This seat carries the plate that holds the upper bearing and brake of an upright ball screw; from the screw's axis, x runs back and y across. It rests on two level plate edges, one at x 78 to 133 and y 28 to 48, the other at x 133 to 143 and y -47 to 48, and the bearing plate lies 20 to 30 mm above them, held by M10 screws at x 94 and 127, y -30 and 22, which reach 20 mm down, and located by 8 mm dowels at x 90 and 131, y -4, which reach 15 mm. A carriage passes at up to x 73, and can be pulled up against stops under the bearing plate at x 60 with 12.8 kN; 150 seats a year, indoors.

Everything here depends on a flat top, square to the screw, on two edges that were only cut and welded. I therefore cut the pad from 25 mm S235 plate, weld it down, and face it to 24 mm afterwards. The threads are cut in the same clamping.

It measures 65 × 95 mm. That covers both edges and leaves 5 mm to the passing carriage.

The stops try to tip the bearing plate about its rear edge. Each front screw then takes 12.8 × 83 × 49 / (2 × (49² + 16²)) = 9.8 kN. Twenty millimetres of M10 thread, twice the diameter, holds that in mild steel. The four threads run right through, which is simpler to tap and leaves no chips at the bottom. The two dowel holes also go through, and are reamed together with the bearing plate once the screw runs true.

The part in FreeCAD (millimetres):

```python
"""Tower pad. The screw's axis stands at x 252, y -215 here; z = 0 is the pad's underside, on the two plate edges."""

import FreeCAD as App
import Part
from FreeCAD import Vector

WALL_T = 12
TOWER_X = 385
TOWER_T = 10
TOWER_Y = 179
TOWER_FRONT = 330
WING_Y = -262
PAD_T = 24
PAD_HOLES, PAD_DOWELS, PLATE_DOWEL = [(x, y) for x in (346, 379) for y in (-245, -193)], [(342, -219), (383, -219)], (8, 30)


def rounds(points, d, z0, z1):
    """A cylinder at each point, from z0 to z1."""
    return [Part.makeCylinder(d / 2, abs(z1 - z0), Vector(x, y, min(z0, z1))) for x, y in points]


def block(x, y, z):
    """A box between limits."""
    return Part.makeBox(abs(x[1] - x[0]), abs(y[1] - y[0]), abs(z[1] - z[0]), Vector(min(x), min(y), min(z)))


def make_tower_pad():
    pad = block((TOWER_FRONT, TOWER_X + TOWER_T), (WING_Y, WALL_T - TOWER_Y), (0, PAD_T))
    pad = pad.cut(rounds(PAD_HOLES, 10, 0, PAD_T))
    pad = pad.cut(rounds(PAD_DOWELS, PLATE_DOWEL[0], 0, PAD_T))
    return pad


result = make_tower_pad()
Part.show(result)
```
